Until the customer fits a cable, a motor's power receptacle needs a cover against dust, paint and knocks. It is pushed on by hand at the end of our line, pulled off by hand at the customer's, and thrown away.

Start from the top of the receptacle's flange as z = 0. A threaded barrel, 34.9 mm in diameter, rises to z = 17.7, with nothing higher inside it. Screws and washers round the barrel leave a free circle of 38.9 mm. Keep the height under 40 mm, so the motor fits its carton. It must not drop off in transport or scratch the thread. We ship 20,000 motors a year, each with one such receptacle.

The cap has to stretch over a thread and hold by itself, so it is one soft moulding in TPE. The bore is 2.5 per cent smaller than the barrel, 34.0 mm, and that stretch is the whole fastening. At the rim the bore opens to 35.3 mm, so the cap finds the barrel before it has to stretch.

The outside is 38 mm, which leaves a wall of 2 mm. Stretched over the barrel it grows to about 38.8, still inside the free circle of 38.9. The shell is 27 mm high, so its rounded shoulder starts above the barrel's end and the straight part grips the thread over nearly its whole length. The shoulder has a large radius, 8 mm, and the crown is slightly domed, with a small pip on top that brings the height to 29 mm.

There is no undercut: the mould parts at the rim, and the gate's mark stays low on the side.

The part in build123d (millimetres):

```python
"""Power cap."""

from build123d import *

POWER_BARREL = 34.9
POWER_CAP_D = 38
POWER_CAP_HEIGHT = 27
CAP_GRIP = 0.975


def outline(corners, plane=Plane.XY):
    """A face from its corners (x, y), or (x, y, radius) where they are rounded."""
    with BuildSketch(plane) as sketch:
        points = [c[:2] for c in corners]
        turn = sum(a[0] * b[1] - a[1] * b[0] for a, b in zip(points, points[1:] + points[:1]))
        Polygon(*(points if turn > 0 else points[::-1]), align=None)
        for x, y, radius in (c for c in corners if len(c) > 2):
            fillet(sketch.vertices().sort_by_distance((x, y, 0))[0], radius)
    return sketch.sketch


def section(corners):
    """Half a turned section from its corners (r, z)."""
    return outline(corners, Plane.XZ)


d = POWER_CAP_D
height = POWER_CAP_HEIGHT
barrel = POWER_BARREL
shoulder = 8
crown = 2
pip = 3.2

r, bore = d / 2, barrel * CAP_GRIP / 2
wall = r - bore
with BuildPart() as piece:
    revolve(section([(barrel / 2 + 0.2, 0), (r, 0), (r, height - crown, shoulder), (pip, height, 2), (pip / 3, height + 2, pip / 2), (0, height + 2), (0, height + 0.4),
                     (pip * 0.6, height - wall + 0.3), (bore, height - crown - wall * 0.8, shoulder - wall), (bore, 1.2)]), Axis.Z)

result = piece.part
```
